One piece at the end of a drone's arm has to grip the tube, carry the motor and house its speed controller. Origin on the tube's axis under the motor, x outward, z up, mm. The carbon tube, 30 outside, ends at x −48 and has 3.1 holes in its top at x −79 and −64. The controller's supply and signal leads come through it and need an open way into the housing. The motor's foot sits at z 26, leaning 5° towards −y: pilot 24 × 1.5, four M4 on a 32 circle at 45°, thrust 106 N. Its three 2.8 wires enter at x −42. The controller, 66 × 42, hangs by M2.5 at (−28.5/19.5,±17); its pad needs metal at z 17, hottest from x −19 to 17. A lamp cover closes the underside, at z −18.5 behind x −30 and −11.5 ahead of −24, with M2.5 at (34,±17.5) and (−50.2,±18). We build 600 a year; keep it light.

The tube's grip, the motor's seat and the controller's heat sink all want metal, and they must stay in line. I mill them as one piece from 6061-T6, with the controller's room cut from below.

The clamp holds 45 mm of tube in a 30.04 bore. A 2 mm slit and two M3 pinch screws close it, and two M3 screws from above stand in the tube's holes, so it can't turn or pull off. Thrust bends the tube at the clamp's mouth with 106 N × 93 mm = 9.9 N m.

The seat is a disc of 42, cut at the 5° lean, with ribs and gussets that spread the thrust over the roof. The roof stays 3 mm thick or more over most of the land where the controller is hottest, to carry heat away, and is pocketed to 1.2 ahead of and behind that land. Side walls are 1.4. Each has 78 holes of 2.2 for cooling air. A 16 × 6 slot lets the three motor wires in.

The model, in CadQuery:

```python
"""Pod CCW."""

import math
import cadquery as cq

CANT = 5
PITCH = {2: 0.4, 2.5: 0.45, 3: 0.5, 4: 0.7, 5: 0.8}  # ISO metric coarse
CLEAR = {2: 2.4, 2.5: 2.9, 3: 3.4, 4: 4.5}  # ISO 273 medium
TUBE_D = 30
TUBE_END = -48
POD_PLAN = [(-54, 24), (31.5, 24), (38, 20.5), (43.5, 0)]
POD_TOP, POD_BOTTOM, POD_STEP, POD_STEP_X = 20, -18.5, -11.5, (-30, -24)
POD_ROOM, POD_ROOF, POD_CORNER = [(-46.5, 22.6), (30.5, 22.6), (30.5, 14.5), (38, 14.5), (41.9, 0)], 17, 4.1
ROOF_SKIN, ROOF_POCKETS = 1.2, ([(-37, 13), (-19, 13)], [(17, 12.5), (37, 12.5)])  # half plans, behind and ahead of the land that cools the controller's bridge
CLAMP_END, CLAMP_D, CLAMP_AF, CLAMP_FLAT, CLAMP_SLIT, CLAMP_SCREWS = -93, 32.6, 34.5, 14.3, 2, (-79, -64)
LUG_X, LUG_Z, LUG_R, LUG_W = (-87, -68.5), -20.5, 3.5, 13
SEAT_Z, SEAT_R, RIB_W, GUSSET_W, GUSSET_Y, GUSSET_END = 26, 21, 9, 4, 11, 36
VENT_D, VENT_X, VENT_Z, VENT_PITCH, VENT_ROWS, VENT_COUNT = 2.2, -9.5, 5, (4.6, 4.2), 5, 16
PHASE_SLOT = (-42, 6, 16)
LENS_NOSE, LENS_TAIL = (34, 17.5), (-50.2, 18)
ESC_X = -4.5
ESC_HOLES = (48, 34)
FOOT_PCD = 32
PILOT_D = 24
PILOT_H = 1.5
PILOT_WELL = (20, 6.5)


def turned(point, angle):
    """A point of a plane, turned about the origin."""
    c, s = math.cos(math.radians(angle)), math.sin(math.radians(angle))
    return point[0] * c - point[1] * s, point[0] * s + point[1] * c


def both_sides(half):
    """An outline from its half at +y."""
    return [*half, *[(x, -y) for x, y in reversed(half) if y]]


def padded_round(plane, d, across, flat, blend=8.1):
    """A round neck with a flat pad on each of four sides, blended into it."""
    corner, r = (across / 2, flat / 2), d / 2
    far = math.hypot(*corner)
    angle = math.atan2(flat, across) + math.acos((far ** 2 + (r + blend) ** 2 - blend ** 2) / (2 * far * (r + blend)))
    foot = turned((r, 0), math.degrees(angle))
    neck = plane.moveTo(corner[0], -corner[1])
    for a in range(0, 360, 90):
        neck = (
            neck.lineTo(*turned(corner, a))
            .radiusArc(turned(foot, a), blend)
            .radiusArc(turned(foot[::-1], a), -r)
            .radiusArc(turned(corner[::-1], a), blend)
        )
    return neck.close()


def tapped(x, y, z, size, depth):
    """A blind thread, with its core hole three pitches deeper."""
    places = cq.Workplane(origin=(0, 0, z)).pushPoints([(x, y), (x, -y)])
    thread = places.circle(size / 2).extrude(depth)
    core = places.circle((size - PITCH[size]) / 2).extrude(depth + 3 * PITCH[size])
    return thread.union(core)


def seat_plane(hand):
    cant = math.radians(hand * CANT)
    return cq.Plane(origin=(0, 0, SEAT_Z), xDir=(1, 0, 0), normal=(0, -math.sin(cant), math.cos(cant)))


def pod_step():
    """The side view of all that lies above the joint between pod and lamp cover."""
    return cq.Workplane("XZ").polyline([(-100, POD_BOTTOM), (POD_STEP_X[0], POD_BOTTOM), (POD_STEP_X[1], POD_STEP), (100, POD_STEP), (100, 60), (-100, 60)]).close()


def vent_places():
    return [(VENT_X + (i - (VENT_COUNT - 1 - row % 2) / 2) * VENT_PITCH[0], VENT_Z + (row - (VENT_ROWS - 1) / 2) * VENT_PITCH[1]) for row in range(VENT_ROWS) for i in range(VENT_COUNT - row % 2)]


def make_pod(hand=1):
    """Clamps on the tube, houses the speed controller and carries the motor on a seat canted to one hand."""
    back, side, flat = POD_PLAN[0][0], POD_PLAN[0][1], CLAMP_AF / 2
    seat = seat_plane(hand)

    # motor seat with its rib and gussets
    crown = (
        cq.Sketch()
        .circle(SEAT_R)
        .rect(RIB_W, 2 * side)
        .push([(GUSSET_END / 2, 0)])
        .rect(GUSSET_END, GUSSET_W + 2)
        .push([(-GUSSET_END / 2, GUSSET_Y), (-GUSSET_END / 2, -GUSSET_Y)])
        .rect(GUSSET_END, GUSSET_W)
        .reset()
        .clean()
    )
    pod = (
        cq.Workplane(origin=(0, 0, POD_TOP))
        .placeSketch(crown)
        .extrude(SEAT_Z - POD_TOP + 4)
        .edges("|Z")
        .filter(lambda e: math.hypot(e.Center().x, e.Center().y) < SEAT_R + 1)
        .fillet(2.1)
    )
    for s in (-1, 1):
        slope = [(s * GUSSET_END, POD_TOP), (s * GUSSET_END, 40), (s * SEAT_R, 40), (s * SEAT_R, SEAT_Z + 1.5)]
        pod = pod.cut(cq.Workplane("XZ").polyline(slope).close().extrude(side, both=True))
    pod = pod.cut(cq.Workplane(seat).rect(200, 200).extrude(50))

    # housing
    pod = pod.union(
        cq.Workplane(origin=(0, 0, POD_BOTTOM)).polyline(both_sides(POD_PLAN)).close().extrude(POD_TOP - POD_BOTTOM)
    )
    pod = pod.intersect(pod_step().extrude(side + 1, both=True))

    def hollow(e):
        return math.hypot(e.Center().x - POD_ROOM[2][0], abs(e.Center().y) - POD_ROOM[2][1]) < 0.1

    room = (
        cq.Workplane(origin=(0, 0, POD_ROOF))
        .polyline(both_sides(POD_ROOM))
        .close()
        .extrude(POD_BOTTOM - POD_ROOF)
        .edges("|Z")
        .filter(lambda e: not hollow(e))
        .fillet(POD_CORNER)
        .edges("|Z")
        .filter(hollow)
        .fillet(3)
    )
    pod = pod.cut(room)
    for plan in ROOF_POCKETS:
        pod = pod.cut(
            cq.Workplane(origin=(0, 0, POD_ROOF))
            .polyline(both_sides(plan))
            .close()
            .extrude(POD_TOP - ROOF_SKIN - POD_ROOF)
            .edges("|Z")
            .fillet(POD_CORNER)
        )

    # clamp and its lugs
    mouth = cq.Workplane("YZ", origin=(CLAMP_END, 0, 0))
    pod = pod.union(padded_round(mouth, CLAMP_D, CLAMP_AF, CLAMP_FLAT).extrude(back - CLAMP_END))
    for x in LUG_X:
        pod = pod.union(
            cq.Workplane("XZ")
            .moveTo(x - 5.8, 1 - flat)
            .lineTo(x - 5.8, -flat)
            .lineTo(x - LUG_R - 2.1, -flat)
            .radiusArc((x - LUG_R, -flat - 2.1), 2.1)
            .lineTo(x - LUG_R, LUG_Z)
            .threePointArc((x, LUG_Z - LUG_R), (x + LUG_R, LUG_Z))
            .lineTo(x + LUG_R, -flat - 2.1)
            .radiusArc((x + LUG_R + 2.1, -flat), 2.1)
            .lineTo(x + 5.8, -flat)
            .lineTo(x + 5.8, 1 - flat)
            .close()
            .extrude(LUG_W / 2, both=True)
        )
    bore = (TUBE_D + 0.04) / 2
    pod = (
        pod.cut(mouth.circle(bore).extrude(TUBE_END - CLAMP_END))
        .cut(cq.Workplane(obj=cq.Solid.makeCone(bore + 0.5, bore, 0.5, cq.Vector(CLAMP_END, 0, 0), cq.Vector(1, 0, 0))))
        .cut(mouth.circle(25 / 2).extrude(POD_ROOM[0][0] - CLAMP_END))
        .cut(
            cq.Workplane(origin=(CLAMP_END, 0, 0))
            .slot2D(2 * (back - 3 - CLAMP_END) + CLAMP_SLIT, CLAMP_SLIT)
            .extrude(LUG_Z - LUG_R - 1)
        )
    )
    lugs = cq.Workplane("XZ").pushPoints([(x, LUG_Z) for x in LUG_X])
    pod = pod.cut(lugs.circle(CLEAR[3] / 2).extrude(side)).cut(lugs.circle(3 / 2).extrude(-side))
    pod = pod.cut(cq.Workplane().pushPoints([(x, 0) for x in CLAMP_SCREWS]).circle(3 / 2).extrude(flat))

    # vents, lamp cover screws, controller screws and phase wires
    pod = pod.cut(cq.Workplane("XZ").pushPoints(vent_places()).circle(VENT_D / 2).extrude(side, both=True))
    pod = pod.cut(tapped(*LENS_NOSE, POD_STEP, 2.5, 7.5)).cut(tapped(*LENS_TAIL, POD_BOTTOM, 2.5, 6))
    pod = pod.cut(
        cq.Workplane(origin=(ESC_X, 0, POD_ROOF))
        .rarray(*ESC_HOLES, 2, 2)
        .circle(2.5 / 2)
        .extrude(POD_TOP - POD_ROOF + 2)
    )
    pod = pod.cut(
        cq.Workplane(origin=(PHASE_SLOT[0], 0, POD_ROOF))
        .slot2D(PHASE_SLOT[2], PHASE_SLOT[1], 90)
        .extrude(POD_TOP - POD_ROOF)
    )

    # motor pilot and screws
    for d, depth in ((PILOT_D, 2 * PILOT_H), PILOT_WELL):
        pod = pod.cut(cq.Workplane(seat).circle(d / 2).extrude(-depth))
    for d, start in ((CLEAR[4], 0), (8, -4)):
        pod = pod.cut(
            cq.Workplane(seat)
            .workplane(offset=start)
            .polarArray(FOOT_PCD / 2, 45, 360, 4)
            .circle(d / 2)
            .extrude(-12)
        )
    return pod


result = make_pod(1)
```
